The tub is the back of an outdoor 230 V charger case and carries its contents. Datum: x from the centreline, y up from the case's lower edge, z forward from its back.

- Wall plate: 8 mm slots in 2 mm sheet at (±48, 115/265), for shoulder studs in M5 inserts 8 mm long. Its 30 mm wide foot reaches z 16 below y 29.85; M4 lock screw at x 0, z 7.
- Lid: M4 screws landing at z 75, at (±88, 25), (±93, 80), (±96, 222), (±93, 332), (0, 335), (0, 19). Its sponge is met at z 78, 3 to 6 mm inside a 230 × 354 mm outline that narrows below y 210.
- Holster: 60 × 88 mm flange inside the right wall, centred at y 150, z 42, leaning 1.5°. Its neck goes out through the wall: 50.5 mm round about y 144, with a latch tunnel 20.4 mm wide up to y 187.2 and a keyway 12.4 mm wide down to y 115.5. Four 3.5 mm screws from outside, at y 116 and 182, z 21 and 63.
- Downward at z 26: M25 glands, 28 mm long outside, supply x -40, output x 40. M12 vent: x 0, z 36.
- Power board: x -87 to 73, y 90 to 230, underside z 16. 2.9 mm screws at (-73, 104), (-3, 98), (67, 98), (-81, 224), (67, 224).
- Lead clamp at (40, 42): 0.7 mm bite into a 20 mm lead. It lands at z 26, with 3.5 mm screws at x 23 and 57.
- 100 N on plug or lead, 5 J blow, IP55, 50 °C.
- 20,000 a year.

The tub has to hang, seal, hold a live board and stand a blow. Flame-retardant polycarbonate suits that, injection moulded with 3 mm walls; the blow is to be tested.

The outer walls have 1.5° of draft, which is also the holster's lean. Because the sides close in below y 210, the holster's seat is levelled inside and relieved outside, so it stays 3 mm thick.

Ten towers, 12 mm across, hold M4 inserts at z 75. The rim stands 3 mm higher to reach the sponge. The towers are cored from behind against sink marks, and 2.5 mm of plastic between core and insert hole keeps water out.

A bay up to y 30 takes the 28 mm supply gland, which ends near y 2: 3 mm below the tub's own edge, but still above the case's lower edge. It is open below and behind, so the wall plate's foot can enter. The output gland has a recess up to y 14.

Three ribs form the lead's saddle. Their arc is centred 0.7 mm above the clamp's landing, which gives the bite.

CAD program (build123d, mm):

```python
"""Tub."""

from math import radians, tan
from build123d import *

WIDTH, HEIGHT, CORNER = 230, 354, 25
WAIST, FOOT, SAG = 210, 216, 3.5  # the sides close in below the waist; the lower edge is bowed
WALL = 3
RIB = 1.8
RIM = 78
TUB_IN, TUB_DRAFT = 3, 1.5
TOWERS = [(s * x, y) for x, y in ((88, 25), (93, 80), (96, 222), (93, 332)) for s in (-1, 1)] + [(0, 335)]
SHORT_TOWER = (0, 19)  # stands on the supply bay
LID_SCREWS = [*TOWERS, SHORT_TOWER]
TOWER = RIM - 3
POCKET_X, POCKET_W, POCKET_Y, POCKET_Z = 35, 60, 14, 58  # recess for the output gland
BAY_X, BAY_W, BAY_Y = -29, 92, 30  # deeper bay for supply gland, vent and lock screw, open below and behind
OUT_X, CABLE = 40, 20
OUT_Z, VENT_Z, LOCK_Z = 26, 36, 7
GLAND_HOLE, VENT_HOLE = 25.3, 12.3  # for M25 x 1.5 and M12 x 1.5, EN 62444
SUPPLY_X = -OUT_X
CLAMP_Y = 42
CLAMP_SPAN = 34
BITE = 0.7
CLAMP_SCREWS = [(OUT_X + s * CLAMP_SPAN / 2, CLAMP_Y) for s in (-1, 1)]
STUDS = [(x, y) for x in (-48, 48) for y in (115, 265)]
POWER_AT = (-3, 90, 16)
POWER_HOLES = [(-70, 14), (0, 8), (70, 8), (-78, 134), (70, 134)]
DOCK = (113.5, 144, 42)
SHELL = 2.5
TUNNEL_W = 15
TUNNEL_TOP = 40.5
HOLSTER_SCREWS = [(x, y) for x in (-21, 21) for y in (-28, 38)]
AXIAL = Rot(0, 90, 0)  # turns z to point along x
SEAT = Pos(0, 0, -8) * Rot(0, TUB_DRAFT, 0)  # the inside of the tub's wall, seen from the holster
TUB_SEAT = Plane(Pos(DOCK) * AXIAL * SEAT)
UNDER = Pos(0, POCKET_Y) * Rot(90.5, 0, 0)  # the roof of the recess, looking down
BAY = Pos(0, BAY_Y - POCKET_Y) * UNDER
CUT, KEEP = Mode.SUBTRACT, Mode.INTERSECT
ON = (Align.CENTER, Align.CENTER, Align.MIN)


def level(z):
    return Plane.XY.offset(z)


def shifted(spots, origin):
    return [(x + origin[0], y + origin[1]) for x, y in spots]


def pegs(spots, d, tip, root, mode=Mode.ADD, draft=0.6, on=Plane.XY):
    """Drafted bosses or cored holes: d across at the tip, wider toward the root."""
    radii = (d / 2 + abs(tip - root) * tan(radians(draft)), d / 2)
    with Locations(*[on.location * Pos(x, y, min(tip, root)) for x, y in spots]):
        Cone(*(radii if root < tip else radii[::-1]), abs(tip - root), align=ON, mode=mode)


def pads(spots, length, width, tip, root, mode=Mode.ADD, draft=0.7, on=Plane.XY):
    """Drafted ribs, lugs or pockets: length by width at the tip, wider toward the root."""
    more = 2 * abs(tip - root) * tan(radians(draft))
    pad = Solid.make_loft([Wire.make_rect(length + m, width + m, level(z)) for m, z in ((more, root), (0, tip))], ruled=True)
    add([on.location * Pos(x, y) * pad for x, y in spots], mode=mode)


def drafted(face, amount, angle, mode=Mode.ADD):
    """Extrudes a face, its sides leaning in by angle."""
    base = Plane(face.center(), z_dir=face.normal_at() * amount)
    prism = Solid.extrude(face, face.normal_at() * amount)
    add(prism.draft([f for f in prism.faces() if abs(f.normal_at().dot(base.z_dir)) < 0.5], base, angle), mode=mode)


def outline(z, inset=0, border=0):
    """The case seen from the front, moved in by inset. The border narrows toward the lower edge."""
    half, foot, top, low = WIDTH / 2 - inset - border, FOOT / 2 - inset - border / 2, HEIGHT - inset - border, inset + border / 5
    with BuildSketch(level(z)) as sketch:
        with BuildLine():
            Polyline((-half, WAIST), (-half, top), (half, top), (half, WAIST))
            for s in (-1, 1):
                TangentArc((s * half, WAIST), (s * foot, low + SAG), tangent=(0, -1))
            ThreePointArc((-foot, low + SAG), (0, low), (foot, low + SAG))
        make_face()
        fillet([v for v in sketch.vertices() if abs(v.Y - WAIST) > 1], CORNER - inset - border * 0.8)
    return sketch.sketch.face()


def slab(z0, z1, inset, draft, border=0):
    """The outline drawn from z0 to z1, narrowing by the draft."""
    return Solid.make_loft([outline(z, inset + abs(z - z0) * tan(radians(draft)), border).wire() for z in (z0, z1)], ruled=True)


def tub_form(inset):
    """The tub as a solid, moved in by inset."""
    with BuildPart() as form:
        add(slab(RIM, inset, TUB_IN + inset, TUB_DRAFT))
        fillet(form.edges().group_by(Axis.Z)[0], 6 - inset)
        for x, width, deep in ((POCKET_X, POCKET_W, POCKET_Y), (BAY_X, BAY_W, BAY_Y)):
            with BuildSketch(), Locations((x, 0)):
                RectangleRounded(width + 2 * inset, 2 * (deep + inset), 2 + inset)
            extrude(amount=POCKET_Z + inset, taper=0.5, mode=CUT)
    return form.part


def holster_mouth(grow):
    """The dummy SAE J1772 inlet: bore, keyway and latch tunnel."""
    with BuildSketch() as sketch:
        Circle(22.55 + grow)
        for width, reach in ((TUNNEL_W, TUNNEL_TOP), (7, -25.8)):
            with Locations((0, reach / 2)):
                RectangleRounded(width + 2 * grow, abs(reach) + 2 * grow, 0.5 + grow)
    return sketch.sketch.face()


def holster_flange(grow=0):
    with BuildSketch() as sketch, Locations((0, 6)):
        RectangleRounded(60 + 2 * grow, 88 + 2 * grow, 8)
    return sketch.sketch.face()


with BuildPart() as webs:  # tie the towers to the wall, and level the holster's seat
    pads([(x + (16 if x > 0 else -16), y) for x, y in TOWERS if x], 24, 1.2, TOWER - 3, 1, draft=0.5)
    pads([(x, y + 11) for x, y in TOWERS if not x], 1.2, 15, TOWER - 3, 1, draft=0.5)
    pads(shifted([SHORT_TOWER], (0, -11)), 1.5, 15, TOWER - 3, POCKET_Z, draft=0.5)
    with BuildSketch(TUB_SEAT):
        Polygon((-32, -41), (41, -42), (41, 54), (-32, 53), align=None)
    extrude(amount=8)
    add(tub_form(WALL / 2), mode=KEEP)
with BuildPart() as tub:
    add(tub_form(0))
    add(tub_form(WALL), mode=CUT)
    add(webs.part)
    pegs(TOWERS, 12, TOWER, 2, draft=0.7)
    pegs([SHORT_TOWER], 12, TOWER, POCKET_Z + 2, draft=0.7)
    pegs(LID_SCREWS, 7.5, TOWER - 12, 0, CUT, 0.7)
    pegs(STUDS, 11, 11.5, 2)
    pegs(shifted(POWER_HOLES, POWER_AT), 6.5, POWER_AT[2], 2)
    pegs(CLAMP_SCREWS, 7.5, OUT_Z, 2)
    pads([(OUT_X, CLAMP_Y + y) for y in (-4.5, 0, 4.5)], CLAMP_SPAN - 6, RIB, OUT_Z, 2, draft=0.5)  # saddle of the cable clamp
    with Locations((OUT_X, CLAMP_Y, OUT_Z + BITE)):
        Cylinder(CABLE / 2, 12, rotation=(90, 0, 0), mode=CUT)
    pegs(shifted(POWER_HOLES, POWER_AT), 2.2, WALL, POWER_AT[2], CUT)
    pegs(CLAMP_SCREWS, 2.45, WALL, OUT_Z, CUT)
    pads([(0, BAY_Y + 6.5)], 9.6, 10, LOCK_Z + 5, 2)  # boss of the lock screw
    with Locations(*[(x, y, TOWER) for x, y in LID_SCREWS], BAY * Pos(0, LOCK_Z)):  # seats of the inserts: thread + 1, as their maker asks
        Hole(2.5, 9.5)
    with Locations(STUDS):
        Cylinder(3, 9, align=ON, mode=CUT)
    for place, d in ((UNDER * Pos(OUT_X, OUT_Z), GLAND_HOLE), (BAY * Pos(0, VENT_Z), VENT_HOLE), (BAY * Pos(SUPPLY_X, OUT_Z), GLAND_HOLE)):
        with Locations(place):
            Cylinder(d / 2, 2 * WALL + 1, mode=CUT)
    drafted(TUB_SEAT.offset(WALL) * holster_flange(-1), 6, -20, CUT)
    drafted(TUB_SEAT.offset(-1) * holster_mouth(SHELL + 0.5), 5, -3, CUT)
    pegs(HOLSTER_SCREWS, 3.8, -0.5, WALL + 1, CUT, 2.5, TUB_SEAT)

result = tub.part
```
